This lower housing half locates the drive motor and two upright shafts of a floor robot, 200,000 a year, in light dust. In mm from the main shaft's axis and the flat it stands on, the 20 × 15 × 25 motor lies along x with its axis at y −15.9, z 9.2, its front at x −5.2, and bosses of 6 × 1.6 in front and 10 × 2 behind; a 3.2 main shaft passes through at (0, 0), a 2.0 layshaft ends at (6, −7.4), and both carry gears whose hubs begin at z 2.3. The upper half, which holds the shafts' upper bearings, meets it at z 9.2 with 2.6 × 8 tapping screws at (−21, −0.6) and (6.5, −27.4), the chassis offers bosses for the same screws with 4 mm spigots at (18.5, −6) and (−11.5, 6.8), z 7.4, teeth push with up to 14 N at stall, and a gear is later pressed onto the layshaft from above.

Splitting the housing at the motor's axis lets motor and geared shafts drop in from above, so this half is an open ABS tray, injection-moulded with 1.6 mm walls. Half-round seats take the motor's two bosses, and the end wall is open for its terminals.

The shafts run directly in the plastic. Bores of 3.4 and 2.2 mm give each 0.2 mm of play, and the 5.6 mm posts round them end 0.2 mm below the gear hubs. Both bearings are therefore moulded in one tool with the motor seat, which fixes the shafts' lower ends against the 14 N tooth load. Their upper ends run in the upper half, which two 4 mm spigots on this one centre to 0.1 mm.

The layshaft's bore is open below. An anvil can reach the shaft's end through it while the last gear is pressed on, so that force bypasses the housing. Lugs 1.8 mm thick fit over the chassis spigots. Two 7 mm bosses take the screws of the upper half.

The part in CadQuery (millimetres):

```python
"""Gearbox base. Heights count from the ground under the robot: the flat that the part stands on is at z = 26."""

import math
import cadquery as cq

WALL = 1.8
THIN = 1.6  # wall of the inner mouldings
RIB = 1.2
DRAFT = 1.0
RIB_DRAFT = 0.6
PLAY = 0.2
LEAD = 0.3  # lead-in chamfers
PILOT_D = 2.1
CLEAR_D = 3.0
BOSS_D = 5.6
SPIGOT_D, SPIGOT_H, SPIGOT_PLAY = 4.2, 0.8, 0.1
RUN_BORE = 2.2
JOURNAL_D = 3.2
JOURNAL_BORE = JOURNAL_D + PLAY
DRIVE_ROOF_Z = 26
MODULE = 0.5
WHEEL_TEETH = 24
PINION_TEETH = 12
OUTPUT_TEETH = 26
PULLEY_TEETH = 24
WORM_D = 5
BEARING_D = 5.6
PULLEY_X = MODULE * PULLEY_TEETH / 2
LAY_Y = -math.sqrt((MODULE * (PINION_TEETH + OUTPUT_TEETH) / 2) ** 2 - PULLEY_X**2)  # layshaft behind the main shaft
WORM_Y = LAY_Y - MODULE * WHEEL_TEETH / 2 - WORM_D / 2
MOTOR_FLATS = 15
MOTOR_L = 25
MOTOR_BOSS, MOTOR_TAIL = (6, 1.6), (10, 2)  # its bearing bosses: across, high
MOTOR_X = -5.2
CASE_HALF = MOTOR_FLATS / 2 + 0.1 + THIN
SPLIT_Z = DRIVE_ROOF_Z + CASE_HALF
CASE_OUTLINE = [(-32.2, -27.9), (-1, -27.9), (15, -19), (15, -2), (6, 9.2), (-6, 9.2), (-12, -3.8), (-32.2, -3.8)]
CASE_SCREWS, MOUNT_SCREWS, EAR_D = [(-21, -0.6), (6.5, -27.4)], [(18.5, -6), (-11.5, 6.8)], 7.4
HUB_Z = (28.3, 37.8)  # gear hubs between their bearings


def slope(angle):
    return math.tan(math.radians(angle))


def turned(profile, at=(0, 0)):
    """A profile of (radius, z) revolved about the upright axis through a point."""
    return cq.Workplane("XZ").polyline(profile).close().revolve(360, (0, 0), (0, 1)).translate((at[0], at[1], 0))


def post(d, root, tip, at, angle=RIB_DRAFT):
    """A round post or pin, d across at its tip."""
    return turned([(0, root), (d / 2 + abs(tip - root) * slope(angle), root), (d / 2, tip), (0, tip)], at)


def bore(d, z0, z1, at=(0, 0)):
    """A straight hole from z0 up to z1 with a lead-in at its upper end."""
    r = d / 2
    return turned([(0, z0), (r, z0), (r, z1 - LEAD), (r + LEAD, z1), (0, z1)], at)


def pilot(mouth, floor, at):
    """The drafted hole that a tapping screw cuts its thread in."""
    r = PILOT_D / 2 + 0.04
    return turned([(0, mouth), (r + 0.2, mouth), (r, mouth - LEAD), (r - (mouth - floor) * slope(RIB_DRAFT), floor), (0, floor)], at)


def spigot_hole(z, at):
    """The screw hole through a lug that lies on a boss at z."""
    r, deep = SPIGOT_D / 2 + SPIGOT_PLAY, SPIGOT_H + 0.1
    return turned([(0, z), (r, z), (r - 0.1, z + deep), (CLEAR_D / 2, z + deep), (CLEAR_D / 2, z + WALL), (0, z + WALL)], at)


def case_outline(inset):
    outline = cq.Workplane("XY").polyline(CASE_OUTLINE).close()
    if inset:
        outline = outline.offset2D(-inset, "intersection")
    return cq.Sketch().face(outline.val()).vertices().fillet(2.2 - inset)


def wall_point(at):
    """The point in the middle of the gearbox's wall that is nearest to a screw."""
    feet = []
    for start, end in zip(CASE_OUTLINE, CASE_OUTLINE[1:] + CASE_OUTLINE[:1]):
        start, side = cq.Vector(*start), cq.Vector(*end) - cq.Vector(*start)
        along = (at - start).dot(side) / side.dot(side)
        feet.append(start + side * min(max(along, 0), 1))
    foot = min(feet, key=lambda point: (point - at).Length)
    return foot + (foot - at).normalized() * (THIN / 2)


def lugs(places, z):
    """Lugs from the gearbox's wall out to its screws."""
    part = cq.Workplane("XY")
    for place in places:
        at = cq.Vector(*place)
        wall = wall_point(at)
        middle, way = (wall + at) / 2, at - wall
        part = part.union(
            cq.Workplane("XY", origin=(middle.x, middle.y, z))
            .slot2D(way.Length + EAR_D, EAR_D, math.degrees(math.atan2(way.y, way.x)))
            .extrude(WALL)
        )
    return part.cut(cq.Workplane("XY", origin=(0, 0, z)).placeSketch(case_outline(THIN / 2)).extrude(WALL))


def make_case_half():
    """The pan, the motor's cradle and two bearings."""
    inner = DRIVE_ROOF_Z + THIN
    split = cq.Workplane("XY", origin=(0, 0, SPLIT_Z))
    half = split.placeSketch(case_outline(0)).extrude(DRIVE_ROOF_Z - SPLIT_Z, taper=DRAFT)
    half = half.cut(split.placeSketch(case_outline(THIN)).extrude(inner - SPLIT_Z, taper=RIB_DRAFT))
    half = half.union(
        cq.Workplane("XY", origin=(MOTOR_X + 0.75, WORM_Y - 2.2, inner))
        .rect(RIB + 0.1, 17.5)
        .extrude(SPLIT_Z - inner, taper=RIB_DRAFT)
    )

    # seat of the motor's boss
    half = half.cut(
        cq.Workplane("YZ", origin=(MOTOR_X, WORM_Y, SPLIT_Z)).circle(MOTOR_BOSS[0] / 2 + 0.05).extrude(2, both=True)
    )

    # The opening in the gearbox's end wall, which seats the motor's rear boss and passes its terminals.
    end = cq.Workplane("YZ", origin=(MOTOR_X - MOTOR_L - 2, WORM_Y, SPLIT_Z))
    gap = [(8, -2.4), (8.2, 0), (8, 2.4), (-8, 2.4), (-8.2, 0), (-8, -2.4)]
    half = half.cut(end.polyline(gap).close().extrude(2.5, both=True))
    half = half.cut(end.circle(MOTOR_TAIL[0] / 2 + 0.05).extrude(2.5, both=True))

    for at in [(0, 0), (PULLEY_X, LAY_Y)]:
        half = half.union(post(BEARING_D, inner, HUB_Z[0] - PLAY, at, DRAFT))
    return half


def make_gearbox_base():
    case = make_case_half().union(lugs(MOUNT_SCREWS + CASE_SCREWS, SPLIT_Z - WALL))
    for at in MOUNT_SCREWS:
        case = case.cut(spigot_hole(SPLIT_Z - WALL, at))
    for at in CASE_SCREWS:
        case = case.union(post(BOSS_D + 1.4, SPLIT_Z - WALL, DRIVE_ROOF_Z + 1, at))
        case = case.union(post(SPIGOT_D - 0.2, SPLIT_Z, SPLIT_Z + SPIGOT_H, at, 7))
        case = case.cut(pilot(SPLIT_Z + SPIGOT_H, DRIVE_ROOF_Z + 2.2, at))
    case = case.cut(bore(JOURNAL_BORE, DRIVE_ROOF_Z, HUB_Z[0] - PLAY))
    # open below, for the anvil that backs the layshaft
    return case.cut(bore(RUN_BORE, DRIVE_ROOF_Z, HUB_Z[0] - PLAY, (PULLEY_X, LAY_Y)))


result = make_gearbox_base()
```
